An end joint of a twin-cylinder rotary drive has to seal air at up to 10 bar. Seen on the joint face, from the point midway between the bores, there are two 16 mm bores at x = ±12, y = 0 and two 3 mm passages at x = ±12, y = -12. A channel 2.4 mm wide runs from the right passage by way of (7, -12) to the left bore at (-4.5, -0.5). The recess for the seal is 0.8 mm deep and reaches 2.05 mm beyond the edge of every opening. Piston seals pass close to the bore edges and must not catch. Both sides of the joint use the same seal, so 400 are needed a year. Between the two seals lies a flat stainless steel plate, 0.61 mm thick and open only at the bores and passages. Each seal presses against it, and it parts the channels of the two sides, which cross.

A seal for this joint must keep three air spaces apart: the right bore, the left passage, and the left bore joined to the right passage. One flat piece follows all their edges, cut by laser from 1 mm nitrile sheet. That needs no tool, and nitrile suits compressed air with traces of oil.

In the 0.8 mm recess the sheet is squeezed by a fifth. Rubber doesn't shrink when pressed, it spreads, so it needs somewhere to go. I make it a narrow land, 1.4 mm wide, set back 0.4 mm from each opening and 0.25 mm from the recess's outer wall. It then fills about 85% of the recess (1.4 x 1.0 against 2.05 x 0.8 mm²) and doesn't bulge into the bores, where a piston seal would catch it. Where a bore and a passage lie close together, the two lands merge into one 1.7 mm wide.

The model, in build123d:

```python
"""Cap gasket. The origin lies 16.5 mm below the point midway between the bores."""

from build123d import *

GASKET_T = 1.0
DUCT_D = 3.0
HOUSING_H = 33.0
RACK_X, RACK_Z, RACK_BORE = 12.0, HOUSING_H / 2, 16.0
LINK_Z = 4.5
LINK_W = 2.4
LINK_BEND = 7.0
LINK_RISE = 11.5
CAP_SETBACK, CAP_LAND = 0.4, 1.4  # a cap gasket is a narrow land that stands back from each opening


def slot_between(plane, a, b, w):
    with BuildSketch(plane) as slot:
        SlotCenterPoint(((a[0] + b[0]) / 2, (a[1] + b[1]) / 2), b, w)
    return slot.sketch


BORES = [(s * RACK_X, RACK_Z) for s in (-1, 1)]
LINKS = [(s * RACK_X, LINK_Z) for s in (-1, 1)]
CROSS_CHANNELS = [[LINKS[1], (LINK_BEND, LINK_Z), (LINK_BEND - LINK_RISE, LINK_Z + LINK_RISE)]]  # from one passage, round its own bore, to the other


def channel_outline(channels, grow, plane=Plane.XY):
    with BuildSketch(plane) as outline:
        for channel in channels:
            for a, b in zip(channel, channel[1:]):
                add(slot_between(Plane.XY, a, b, LINK_W + 2 * grow))
    return outline.sketch


def air_ways(channels, grow, plane=Plane.XY, sides=2):
    """The bores, passages and channels that open in a joint face, grown all round."""
    with BuildSketch(plane) as ways:
        with Locations(*BORES[:sides]):
            Circle(RACK_BORE / 2 + grow)
        with Locations(*LINKS[:sides]):
            Circle(DUCT_D / 2 + grow)
        add(channel_outline(channels[:sides], grow))
    return ways.sketch


def gasket_flat(channels, sides=2):
    with BuildSketch() as flat:
        add(air_ways(channels, CAP_SETBACK + CAP_LAND, sides=sides))
        add(air_ways(channels, CAP_SETBACK, sides=sides), mode=Mode.SUBTRACT)
    return flat.sketch


with BuildPart() as gasket:
    extrude(gasket_flat(CROSS_CHANNELS), amount=GASKET_T)

result = gasket.part
```
